An inductive sensor under a tow tractor's treadle must end up 1.5 to 2.5 mm below the treadle when the driver stands on it. Welding tolerances shift that gap from one tractor to the next, so the fitter needs packing to set the sensor's height.

The sensor is 8 mm high and lies on a flat steel floor plate. Above that plate the trodden treadle is 11 mm up, give or take about 1 mm. The sensor's foot is 30 mm wide and 42 mm long, with 2 mm corners. Two M4 screws hold it, 20 mm apart across the foot and 10 mm from its rear end.

There is vibration, water and grit. Plan on one packing piece a tractor on average, 120 a year.

With nothing under it the sensor has 11 − 8 = 3 mm of air, which is too much. One millimetre of packing brings the normal case to 2 mm, the middle of the window.

The window is 1 mm wide, so steps of 1 mm always land in it. One thickness is then enough: the fitter uses none, one or two, seldom three, and there is no second size to stock or mix up.

The outline repeats the sensor's foot, 30 by 42 mm, so the sensor is backed over its whole length and can't rock on its screws. The two holes are 4.5 mm, for M4. DC01 sheet keeps its thickness under the screws, where plastic would creep and let them loosen. It is laser cut, and zinc plated against the wet.

The model, in build123d:

```python
"""Presence shim. None to three lie under the sensor, as many as bring it within 1.5 to 2.5 of the trodden treadle."""

from math import cos, radians, sin
from build123d import *

SIDES = (1, -1)  # left, right
CLEAR = {3: 3.4, 4: 4.5, 5: 5.5, 6: 6.6, 8: 9, 10: 11, 12: 13.5}
PRESENCE = (30, 42, 8)
PRESENCE_BACK = 10
PRESENCE_SCREWS = 20
PRESENCE_SHIM = 1


def polar(r, angle, centre=(0, 0)):
    return centre[0] + r * cos(radians(angle)), centre[1] + r * sin(radians(angle))


def pair(span, centre=(0, 0), angle=0):
    return [polar(s * span / 2, angle, centre) for s in SIDES]


def presence_foot():
    """Plan of the sensor, whose screws lie on the x axis."""
    width, length, _ = PRESENCE
    with BuildSketch() as sketch:
        with Locations((0, PRESENCE_BACK - length / 2)):
            RectangleRounded(width, length, 2)
        with Locations(*pair(PRESENCE_SCREWS)):
            Circle(CLEAR[4] / 2, mode=Mode.SUBTRACT)
    return sketch.sketch


with BuildPart() as part:
    extrude(presence_foot(), amount=PRESENCE_SHIM)

result = part.part
```
